- Visible front of a wide kitchen drawer, flush in a frame opening 1100 mm wide and 105 mm high.
- Datum: the opening's lower edge and centreline.
- It must show 100 mm of height, to line up with the cabinets beside it.
- The rail above may sag 2.5 mm under a loaded worktop.
- Drawer sides, 18 mm thick and 94 mm high, meet its back with outer faces 1073.6 mm apart and undersides at 4 mm.
- A drawer bottom, 6 mm thick, has its underside at 12 mm and enters the front by 7.5 mm.
- Two bought bow handles, M4 threads at 96 mm centres. One hand may tug either with 100 N.
- Somebody may lean on the top edge with 200 N.
- 300 a year; dry to steamy air.

With 105 mm of opening and 100 mm of front, 5 mm is left to share out. I put 1 mm below and 4 mm above, where the rail can come down 2.5 mm. The remaining 1.5 mm is for the front's swelling, about 1.1 mm over its whole height. The drawer's slides hold it 23 mm above the front's lower edge, so about 0.85 mm of that goes upward and 0.25 mm downward. With only 3 mm above, the front would jam by about 0.4 mm when the rail sags in steamy air. With 4 mm above and 1 mm below, about 0.65 mm stays free above and 0.75 mm below; both gaps still have to be tested in damp air. The front therefore reaches 3 mm below the drawer sides. I ask the designer of the cabinets beside it to set their fronts level with it, 1 mm above this opening's lower edge.

The front is pine, 1094 x 100 x 20 mm with its grain lying, so its length hardly changes and 3 mm at each end is enough. Corners are rounded to 5 mm and the front edges to 3 mm.

Two glued 8 mm dowels join each drawer side. A 200 N lean right over one side puts 100 N on each of its two, about 2 MPa in shear. The groove for the drawer bottom is 8 mm deep and stops behind the drawer sides, so the front's ends stay whole.

The handles sit at the quarter points, at mid-height. Their 4.5 mm holes go right through, for screws from behind.

The part in FreeCAD (millimetres):

```python
"""Drawer front, its visible face up on z = 0.

y = 0 is the underside of the drawer sides, 4 mm above the opening's lower edge; x = 0 is the centreline.
"""

import FreeCAD as App
import Part
from FreeCAD import Vector

WIDTH = 1200
BOARD = 20  # the front's thickness
STILE_W = 50
FRONT_H = 100
SIDE_GAP = 3
OPENING = WIDTH - 2 * STILE_W
GROOVE_W, GROOVE_D = 6.35, 8
DOWEL_D = 8
FACE_BORE = 12
SLIDE_SPACE = 13.2  # for the slide, between each drawer side and the opening's edge
FRONT_L, FRONT_CORNER, FRONT_R, FRONT_DROP = OPENING - 2 * SIDE_GAP, 5, 3, 3  # the drop below the drawer sides leaves 1 mm under the front and 4 mm above it
DRAWER_T = 18
DRAWER_INSIDE = OPENING - 2 * SLIDE_SPACE - 2 * DRAWER_T
DRAWER_LIP, DRAWER_DOWELS = 8, [32, 76]
HANDLE_HOLES = [-48, 48]
HANDLE_CLEAR = 4.5
DRAWER_HANDLES = [-FRONT_L / 4, FRONT_L / 4]
FRONT_DOWELS = [(s * (DRAWER_INSIDE + DRAWER_T) / 2, v) for s in (-1, 1) for v in DRAWER_DOWELS]
FRONT_HOLES = [(x + u, FRONT_H / 2 - FRONT_DROP) for x in DRAWER_HANDLES for u in HANDLE_HOLES]

x = DRAWER_INSIDE / 2 + GROOVE_D
r = GROOVE_W / 2
y = DRAWER_LIP + r
outline = [
    Part.LineSegment(Vector(-x, y - r, -BOARD), Vector(x, y - r, -BOARD)),
    Part.Arc(Vector(x, y - r, -BOARD), Vector(x + r, y, -BOARD), Vector(x, y + r, -BOARD)),
    Part.LineSegment(Vector(x, y + r, -BOARD), Vector(-x, y + r, -BOARD)),
    Part.Arc(Vector(-x, y + r, -BOARD), Vector(-x - r, y, -BOARD), Vector(-x, y - r, -BOARD)),
]
groove = Part.Face(Part.Wire([c.toShape() for c in outline])).extrude(Vector(0, 0, GROOVE_D))
dowel_holes = [Part.makeCylinder(DOWEL_D / 2, FACE_BORE, Vector(u, v, -BOARD)) for u, v in FRONT_DOWELS]
handle_holes = [Part.makeCylinder(HANDLE_CLEAR / 2, BOARD, Vector(u, v, -BOARD)) for u, v in FRONT_HOLES]

front = Part.makeBox(FRONT_L, FRONT_H, BOARD, Vector(-FRONT_L / 2, -FRONT_DROP, -BOARD))
corners = [e for e in front.Edges if abs(e.Vertexes[0].Z - e.Vertexes[1].Z) > BOARD / 2]
front = front.makeFillet(FRONT_CORNER, corners)
face = max(front.Faces, key=lambda f: f.CenterOfMass.z)
front = front.makeFillet(FRONT_R, face.Edges)
for tool in [groove] + dowel_holes + handle_holes:
    front = front.cut(tool)

result = front
Part.show(result)
```
